- Two of these join a drone's leg to its skid.
- Datum: where the two tubes' axes cross, at right angles.
- Skid: carbon tube 20 mm across, running through.
- Leg: carbon tube 25 ±0.1 mm across, its end 11 mm above the datum. It has a 3.2 mm cross hole 28 above the datum; the skid has one at the datum. Both holes run square to the plane of the two axes.
- Ground: 14.5 mm below the skid's axis, with the leg leaning 25.5 degrees.
- Landing: 155 N upward on the skid.
- A broken tube must be replaceable with hand tools.
- 1,600 a year; wet grass, grit, knocks.

Replaceable tubes call for a clamp that opens, so the tee is split along the plane of both axes. The halves are identical, one turned round, and need only one mould. Glass-filled nylon takes knocks, and the open shell draws straight out of the tool.

The wall is 2.2 mm. The shell holds 38 mm of skid and, with its top 36 mm above the datum, 25 mm of leg. A gap of 0.5 mm between the halves lets the screws close them on a tube at the small end of its tolerance.

One screw passes through each tube's cross hole, so neither can turn or slide. Two more pull the ears together, 18.5 mm either side of the leg. Bosses 8 mm across give heads and nuts a flat seat. Below the leg the inside narrows, so the tube's end has a taper to stand on.

Round the skid the tee's radius is 12.2 mm, which keeps it off flat ground.

CAD program (build123d, mm):

```python
"""Tee half. Origin on the skid's axis, z up the leg; the halves part at x = 0."""

import math
from functools import cache
from build123d import *

leg_d = 25
skid_d = 20
tee_wall, tee_l, tee_h, tee_seat, tee_gap = 2.2, 38, 36, 11, 0.5
tee_screws = {"leg": (0, 28, 15.2), "skid": (0, 0, 12.7), "ear": (18.5, 27, 3.5)}  # y, z, height of the boss
UP, DOWN = (Align.CENTER, Align.CENTER, Align.MIN), (Align.CENTER, Align.CENTER, Align.MAX)
CUT = Mode.SUBTRACT


def tan(degrees):
    return math.tan(math.radians(degrees))


def both_sides(half):
    """A whole outline, anticlockwise, from its +x half."""
    return [*half, *[(-x, y) for x, y in reversed(half)]]


def oblong(w, l, x=0, y=0):
    return both_sides([(w / 2, -l / 2), (w / 2, l / 2)]) if not (x or y) else [(x + a, y + b) for a, b in oblong(w, l)]


def inset(outline, by):
    """The outline with its edges moved inward; by is one size, or one for the edge after each corner."""
    by = by if isinstance(by, list) else [by] * len(outline)
    lines = []
    for (ax, ay), (bx, by_), step in zip(outline, outline[1:] + outline[:1], by):
        length = math.hypot(bx - ax, by_ - ay)
        nx, ny = (ay - by_) / length, (bx - ax) / length
        lines.append((nx, ny, nx * ax + ny * ay + step))
    return [((c * e - b * f) / (a * e - b * d), (a * f - c * d) / (a * e - b * d))
            for (a, b, c), (d, e, f) in zip(lines[-1:] + lines[:-1], lines)]


def panel(outline):
    return Face(Wire.make_polygon(outline))


def facets(rings, mode=Mode.ADD):
    """A loft with flat faces through rings of corners."""
    sides = [panel([a, b, d, c]) for low, high in zip(rings, rings[1:])
             for a, b, c, d in zip(low, low[1:] + low[:1], high, high[1:] + high[:1])]
    add(Solid(Shell([panel(rings[0]), *sides, panel(rings[-1])])).fix(), mode=mode)


def tiers(outline, levels, plane=Plane.XY, mode=Mode.ADD):
    """A faceted block: the outline at each (height, inset)."""
    facets([[plane.from_local_coords((x, y, z)) for x, y in inset(outline, by)] for z, by in levels], mode)


def turned(profile, axis=Axis.Z, mode=Mode.ADD):
    """Revolves a profile of (diameter, place along the axis)."""
    side = Vector(1, 0, 0) if axis.direction.X == 0 else Vector(0, 1, 0)
    revolve(panel([axis.position + axis.direction * z + side * (d / 2) for d, z in profile]), axis, mode=mode)


def facing(point, way):
    return Locations(Plane(point, z_dir=way).location)


def drill(d, depth):
    Cylinder(d / 2, depth, align=DOWN, mode=CUT)


def peg(d, z0, z1, mode=Mode.ADD, slope=0.6):
    """A moulded boss or cored hole, d across at z0 and widening toward z1."""
    wide = d / 2 + abs(z1 - z0) * tan(slope)
    with Locations((0, 0, min(z0, z1))):
        Cone(*((d / 2, wide) if z1 > z0 else (wide, d / 2)), abs(z1 - z0), align=UP, mode=mode)


@cache
def tee_pipes():
    with BuildPart() as pipes:
        turned([(0, -tee_l / 2), (skid_d, -tee_l / 2), (skid_d, tee_l / 2), (0, tee_l / 2)], Axis.Y)
        turned([(0, 0), (skid_d - 1, 0), (leg_d - 0.8, 9), (leg_d, tee_seat), (leg_d, tee_h), (0, tee_h)])
    return pipes.part


with BuildPart() as tee:
    turned([(0, -tee_l / 2), (skid_d + 2 * tee_wall, -tee_l / 2), (skid_d + 2 * tee_wall, tee_l / 2), (0, tee_l / 2)], Axis.Y)
    turned([(0, 0), (skid_d + 2 * tee_wall - 1, 0), (leg_d + 2 * tee_wall, 9), (leg_d + 2 * tee_wall, tee_h), (0, tee_h)])
    for y, z, high in tee_screws.values():
        for k in {y, -y}:
            with facing((0, k, z), (1, 0, 0)):
                peg(8, high, 0, slope=1)
    tiers(oblong(2 * tee_screws["ear"][0], 8, y=tee_screws["ear"][1]), [(0, 0), (3, 0.06)], Plane.YZ)
    tiers(oblong(tee_l + 10, tee_h + 20, y=tee_h / 2 - 10), [(tee_gap / 2, 0), (17, 0.3)], Plane.YZ, Mode.INTERSECT)
    add(tee_pipes(), mode=CUT)
    for y, z, high in tee_screws.values():
        for k in {y, -y}:
            with facing((high, k, z), (1, 0, 0)):
                drill(3.3, high)

result = tee.part
```
